- Core of a small flooded motor: it carries the wound stator and guides the shaft that turns round it. The air gap is only 0.5 mm, so stator and shaft must be true to each other.
- Datum: top of the boss round the hole in the nylon holder, z up toward the propeller.
- Holder: hole reamed to 8 mm, 8 mm deep below z = 0, with a 0.4 mm chamfer at its top.
- Stator: bore 9.6 mm, from z = 1 to 18, glued on.
- Two plastic bushes for a 4 mm shaft, one from each end. They are sold at 5.58 mm outside for a 5.5 mm seat, with 3.25 mm in the seat and a flange 9.5 across and 0.75 thick. The rotor runs on the upper flange at z = 20.75; the lower one faces away at z = -8.
- Torque between stator and holder: 0.35 N m rated, 0.6 peak.
- Propeller thrust: about 50 N at rated torque, on the upper flange when it drives ahead and on the lower one astern.
- Always in fresh or salt water.
- Six a vehicle, 300 a year.

Truth between stator and shaft decides this part. It is turned in 6061 bar, with the stator's seat and the bore cut in one chucking, so the air gap does not depend on the nylon holder. Anodising protects it in salt water.

The bore is 5.5 mm right through, and the bushes sit at the two ends of the 28 mm long tube, which keeps the shaft's tilt small. The seat is 9.56 mm across, leaving 0.04 mm for glue in the stator's bore. A collar 12 mm across and 1 mm high stops the stator at z = 1 and itself stands on the holder.

Below the collar a knurled spigot of 8.06 mm presses into the 8 mm hole. At peak torque the nylon sees 600 / 4 = 150 N round the spigot. The chamfers of spigot and hole leave 6.8 mm of grip, so this is spread over π × 8 × 6.8 = 171 mm², or 0.88 MPa. The thrust grows with the torque, to about 50 × 0.6 / 0.35 = 86 N at the peak. Ahead, the collar passes it to the holder; astern, the knurl takes at most 86 / 171 = 0.5 MPa along the spigot. The spigot's wall is still 1.28 mm. Short chamfers at both ends lead the parts together.

CAD program (build123d, mm):

```python
"""Bearing tube. It carries the stator outside and both bushes inside, true to each other, and so keeps the air gap even."""

from build123d import *

BASE_Z = (-8, 5)
STATOR_BORE, STATOR_PLAY = 9.6, 0.04  # the play is for the glue
SPINDLE_D, SPINDLE_SHOULDER, SPINDLE_END = STATOR_BORE - STATOR_PLAY, (12, 1), 20  # the bearing tube: its shoulder stands on z = 0
SPINDLE_SPIGOT_D, SPINDLE_GRIP, SPINDLE_LEAD = 8, 0.06, 0.4  # knurled, and pressed into a reamed hole of the stator base
BUSH = (4, 5.5, 4, 9.5, 0.75)


def rounded(corners, plane=Plane.XY):
    """A sketch through corners (u, v) or (u, v, radius)."""
    with BuildSketch(plane) as outline:
        with BuildLine():
            Polyline([c[:2] for c in corners], close=True)
        make_face()
        for corner in corners:
            if corner[2:] and corner[2]:
                fillet(outline.vertices().sort_by_distance(corner[:2])[0], corner[2])
    return outline.sketch


def half_section(points):
    """A sketch through (radius, z), to revolve about Z."""
    return rounded(points, Plane.XZ)


SPINDLE_SPIGOT_R = (SPINDLE_SPIGOT_D + SPINDLE_GRIP) / 2
SPINDLE_SEAT = [(SPINDLE_D / 2 - SPINDLE_LEAD, SPINDLE_END), (SPINDLE_D / 2, SPINDLE_END - SPINDLE_LEAD), (SPINDLE_D / 2, SPINDLE_SHOULDER[1]), (SPINDLE_SHOULDER[0] / 2, SPINDLE_SHOULDER[1])]
SPINDLE_SPIGOT = [(SPINDLE_SPIGOT_R - SPINDLE_LEAD, BASE_Z[0]), (SPINDLE_SPIGOT_R, BASE_Z[0] + 2 * SPINDLE_LEAD), (SPINDLE_SPIGOT_R, 0), (SPINDLE_SHOULDER[0] / 2, 0)]

with BuildPart() as tube:
    revolve(half_section([(BUSH[1] / 2, SPINDLE_END), *SPINDLE_SEAT, *reversed(SPINDLE_SPIGOT), (BUSH[1] / 2, BASE_Z[0])]), Axis.Z)

result = tube.part
```
